An extruded guide tube stands in a cast socket, and its end joint must keep out hose water. 20,000 seals a year. Datum: tube axis, mm.

- The gap between tube end and socket floor is 1.2, set by two metal stops 5 across at (18.2, ±8).
- Tube outline: round, radius 14.5, with flanks that close in by 7 degrees toward a flat side at x 22; corner radius 2. The round wall is 1.3 thick.
- A bearing boss 25.6 across rises through the middle.
- A circuit board 8.8 wide passes at x 18.45 to 19.25, through a window from x 15.5 to 20.
- A locating pad 10 wide stands against the flat side, with its cast face at x 21.45.
- Grease inside, no pressure.

The stops fix the gap, so the thickness alone sets the squeeze: 1.5 mm pressed to 1.2 is 20%. Nitrile suits the grease.

The outside follows the tube's outline. The middle is open to 26.4 mm, the tube's own bore, which clears the boss by 0.4 mm all round. Two holes of 5.1 fit over the stops and keep the seal in place while the tube goes in. A window 9.1 wide lets the board through, and a notch 10.4 wide clears the pad.

Between window and stop holes only 0.9 mm of rubber remains. That is too narrow to cut cleanly with a steel-rule die, so the seal is pressed in a shut mould.

The part in OpenSCAD (millimetres):

```openscad
// Rear seal.

$fn = 96;

TUBE_R = 14.5;
TUBE_SIDE = 22;
TUBE_FLANK = 7;
TUBE_CORNER = 2;
TUBE_WALL = 1.3;
PORTS = [[18.2, 8], [18.2, -8]];
REAR_SEAL_T = 1.5;
WINDOW_X = [15.5, 20];
SOCKET_WALL = 2.8;
BOX_SIDE = TUBE_SIDE + SOCKET_WALL;
STOP_D = 5;
PAD_W = 10;
PAD_STOCK = 0.55;
TAB_W = 8.8;

function flank_y(grow, x) = (TUBE_R + grow) / cos(TUBE_FLANK) - x * tan(TUBE_FLANK);

// The guide tube's D section.
module tube_outline() {
    x = TUBE_SIDE - TUBE_CORNER;
    y = flank_y(-TUBE_CORNER, x);
    hull() {
        circle(TUBE_R, $fn = 360);
        for (side = [-1, 1])
            translate([x, side * y])
                circle(TUBE_CORNER);
    }
}

module discs(d, places) {
    for (place = places)
        translate(place)
            circle(d = d);
}

module oblong(x0, x1, width, corner) {
    translate([(x0 + x1) / 2, 0])
        offset(r = corner)
            square([x1 - x0 - 2 * corner, width - 2 * corner], center = true);
}

linear_extrude(REAR_SEAL_T)
    difference() {
        tube_outline();
        circle(TUBE_R - TUBE_WALL, $fn = 360);
        discs(STOP_D + 0.1, PORTS);
        oblong(TUBE_SIDE - PAD_STOCK - 0.1, BOX_SIDE, PAD_W + 0.4, 0.3);
        oblong(WINDOW_X[0], WINDOW_X[1], TAB_W + 0.3, 0.5);
    }
```
